Twelve LC duplex adapters and two push-pull latches sit in this front plate of a 1U fibre splice drawer, which must fit within 435 x 43.65 mm and give no more than 1 mm when a patch cord pulls 40 N forward at any port. Heights count from the plate's underside and widths from its centreline: the drawer's 1.5 mm floor ends 1 mm behind the plate and can rest on it, steel tabs from 198 to 212 mm each side have M4 threads at 205 mm, 10 mm above the floor's underside, and the latches need 8 mm holes at 206 mm, height 23.5 mm. Each adapter has a body of 9.4 x 13 mm, a flange behind the plate and two 2.2 mm screws 18 mm apart, and its finished opening must be 9.5 to 10 by 13.1 to 13.6 mm; 4,000 plates a year are needed.

A flat sheet held only at two screws 410 mm apart would bow far beyond 1 mm, so the stiffness has to come from folds. I use 1 mm DC01 steel, 432 x 43.5 mm, with the long edges folded back 10 mm at the top and 18 mm at the bottom. At a cut-out this gives about 1,300 mm⁴, and 40 N at the middle bends it 0.2 mm; twist comes on top and is to be tested. The lower lip lies under the floor and stops the plate tipping forward.

It is punched on a turret, folded and powder coated. The coat takes about 0.14 mm from each opening, so I punch 9.8 x 13.4 mm for the adapters, 2.6 mm for their screws and 8.2 mm for the latches. A pitch of 34.5 mm spreads the adapters between the tabs and leaves 25 mm for fingers. The M4 holes are 5.4 mm, at height 11: the floor's 10 plus the lip's 1.

The part in CadQuery (millimetres):

```python
"""Front plate. Lies on its face, lips up; y = 0 is the middle of its height."""

import cadquery as cq

PLATE_T = 1
WIDTH = 432
FLOOR_X = WIDTH / 2 - 4
TAB_X = 198
END_X, SCREW_Z, LATCH_Z = 206, 11, 23.5  # both heights count from the front plate's underside
SCREW_X = (TAB_X + FLOOR_X) / 2  # each clinch nut has 7 of sheet to the sides and the top of its tab
SCREW_HOLE = 5.4
LATCH_HOLE = 8.2
PLATE_H = 43.5  # under the 43.65 of an IEC 60297 1U panel
PLATE_LIPS = (10, 18)  # the long one stiffens the plate against the patch cords; it lies under the floor
PORTS, PORT_PITCH = 12, 34.5
CUTOUT, EAR_PITCH, EAR_HOLE = (9.8, 13.4), 18, 2.6  # SC simplex footprint, with room for the powder
SIGNS = (1, -1)

outer = PLATE_H / 2
inner = outer - PLATE_T
bend = outer - 2 * PLATE_T  # the flat of the plate ends here
short_lip, long_lip = PLATE_LIPS

# The folded sheet: a channel along x, bent with an inner radius of one sheet thickness
plate = (
    cq.Workplane("YZ")
    .moveTo(-outer, long_lip)
    .lineTo(-outer, 2 * PLATE_T)
    .tangentArcPoint((-bend, 0), relative=False)
    .lineTo(bend, 0)
    .tangentArcPoint((outer, 2 * PLATE_T), relative=False)
    .lineTo(outer, short_lip)
    .lineTo(inner, short_lip)
    .lineTo(inner, 2 * PLATE_T)
    .tangentArcPoint((bend, PLATE_T), relative=False)
    .lineTo(-bend, PLATE_T)
    .tangentArcPoint((-inner, 2 * PLATE_T), relative=False)
    .lineTo(-inner, long_lip)
    .close()
    .extrude(WIDTH / 2, both=True)
)

# Ports with their ear holes
plate = (
    plate.copyWorkplane(cq.Workplane("XY"))
    .rarray(PORT_PITCH, 1, PORTS, 1)
    .rect(*CUTOUT)
    .cutBlind(PLATE_T)
    .rarray(PORT_PITCH, EAR_PITCH, PORTS, 2)
    .circle(EAR_HOLE / 2)
    .cutBlind(PLATE_T)
)

for x, z, d in ((SCREW_X, SCREW_Z, SCREW_HOLE), (END_X, LATCH_Z, LATCH_HOLE)):
    plate = (
        plate.copyWorkplane(cq.Workplane("XY"))
        .pushPoints([(s * x, z - PLATE_H / 2) for s in SIGNS])
        .circle(d / 2)
        .cutBlind(PLATE_T)
    )

result = plate
```
